A cover for each side of a fan-cooled motor turns the spaces between its fins into air ducts.

Datum: the fan housing's front face, on the motor's axis; z forward, y up.

- The motor's sides are flat, 77.5 mm from the axis, with M4 threads at y = ±37.5, z = 71 and 229.
- Screws in the same rows must stay reachable: heads 10.5 mm across at z = 101, and 7 mm at z = 81.
- Fin tips in the corners lie 90 mm from the axis, at 45°. Behind them, from z = 91 to the fan housing, stand round posts that reach 91 mm from the axis.
- Top and bottom are flat at y = ±77.5. On top, a terminal box's foot reaches 40 mm from the middle, and the box's own underside lies at y = 83.
- Lifting eyes with 20 mm collars stand on top, 36 mm from the middle: seen from the fan, at z = 205 on the right and z = 125 on the left.
- Air enters in front. The corners must be open beyond z = 225 for mounting screws.
- 4,000 a year.

The load is only air and handling, so 1.2 mm DC01 sheet is enough, laser-cut and bent. Four bends of 45° take it from the flat side, over the corner fins with 2.6 mm to spare and the posts with 1.6 mm, to a lip above and below. The lips stop 44 mm from the middle, 4 mm clear of the box's foot, and lie 0.6 mm off the motor's flats so that the cover seats on its sides alone.

The front edge is at z = 212. Only a 90 mm wide tongue on the flat side runs on to z = 240, where it reaches the front screws and leaves the corners open. The rear edge stops 0.6 mm short of the fan housing.

Holes of 19 and 9 mm give access to the other screws. Both lips are notched on a 22 mm circle round an eye, one at z = 205 and one at z = 125. The same part, turned half round the axis, therefore fits the other side.

The model, in FreeCAD:

```python
"""Side cover. Drawn as the cover on the +X side, which is the right side seen from the fan.

The origin is on the motor's axis at the cover's rear edge, 0.6 in front of the fan housing; z points to the rear, against the brief's.
A name that ends in _AT is a station: the distance behind the motor's flange face, which lies at z = 300 in the brief. EYES gives x and station.
"""

import math
import FreeCAD as App
import Part
from FreeCAD import Vector

CLEAR = {3: 3.4, 4: 4.5, 5: 5.5, 6: 6.6}
HALF = 77.5
PAD = 45
EYES = [(36, 95), (-36, 175)]
ROW = 37.5  # the rows of screws on each side lie this far over and under the axis
COVER_SCREWS_AT = (71, 229)
BIG_PLUG_AT = 199
SMALL_PLUG_AT = 219
COVER_END_AT = 300
COVER_T, COVER_R, COVER_AT, TONGUE_AT, TONGUE_R = 1.2, 2, 88, 60, 2
COVER_PLAY = 0.6  # under the lips and in front of the fan housing
EYE_ROOM = 22  # the lips are notched round the lifting eyes
COVER_SIDE, COVER_TOP, COVER_KNEE, COVER_LIP, COVER_REAR_AT = HALF + COVER_T, HALF + COVER_PLAY + COVER_T, 54, 44, COVER_END_AT - COVER_PLAY
COVER_HOLES = [(COVER_SCREWS_AT[0], CLEAR[4]), (BIG_PLUG_AT, 19), (SMALL_PLUG_AT, 9), (COVER_SCREWS_AT[1], CLEAR[4])]  # station, diameter


front, tongue = COVER_AT - COVER_REAR_AT, TONGUE_AT - COVER_REAR_AT
shoulder = COVER_SIDE + COVER_KNEE - COVER_TOP
lean = COVER_T * math.tan(math.radians(22.5))
outer = [(COVER_LIP, COVER_TOP), (shoulder, COVER_TOP), (COVER_SIDE, COVER_KNEE)]
inner = [(COVER_LIP, COVER_TOP - COVER_T), (shoulder - lean, COVER_TOP - COVER_T), (HALF, COVER_KNEE - lean)]

outline = outer + [(x, -y) for x, y in outer[::-1]] + [(x, -y) for x, y in inner] + inner[::-1]
profile = Part.makePolygon([Vector(x, y, 0) for x, y in outline + outline[:1]])
cover = Part.Face(profile).extrude(Vector(0, 0, front))
for line, r in ((outer, COVER_R + COVER_T), (inner, COVER_R)):
    bends = [Vector(x, s * y, front / 2) for x, y in line[1:] for s in (1, -1)]
    cover = cover.makeFillet(r, [e for e in cover.Edges if any((e.CenterOfMass - p).Length < 0.01 for p in bends)])

tab = Part.makeBox(COVER_T, 2 * PAD, front - tongue, Vector(HALF, -PAD, tongue))
corners = [e for e in tab.Edges if abs(e.CenterOfMass.z - tongue) < 0.01 and abs(abs(e.CenterOfMass.y) - PAD) < 0.01]
tab = tab.makeFillet(TONGUE_R, corners)
cover = cover.fuse(tab).removeSplitter()

cutters = []
for at, d in COVER_HOLES:
    for y in (ROW, -ROW):
        cutters.append(Part.makeCylinder(d / 2, 4 * COVER_T, Vector(HALF - 2 * COVER_T, y, at - COVER_REAR_AT), Vector(1, 0, 0)))
for x, at in EYES:
    base = Vector(abs(x), math.copysign(HALF, x) - 2 * COVER_T, at - COVER_REAR_AT)
    cutters.append(Part.makeCylinder(EYE_ROOM / 2, 4 * COVER_T, base, Vector(0, 1, 0)))

result = cover.cut(cutters)
Part.show(result)
```
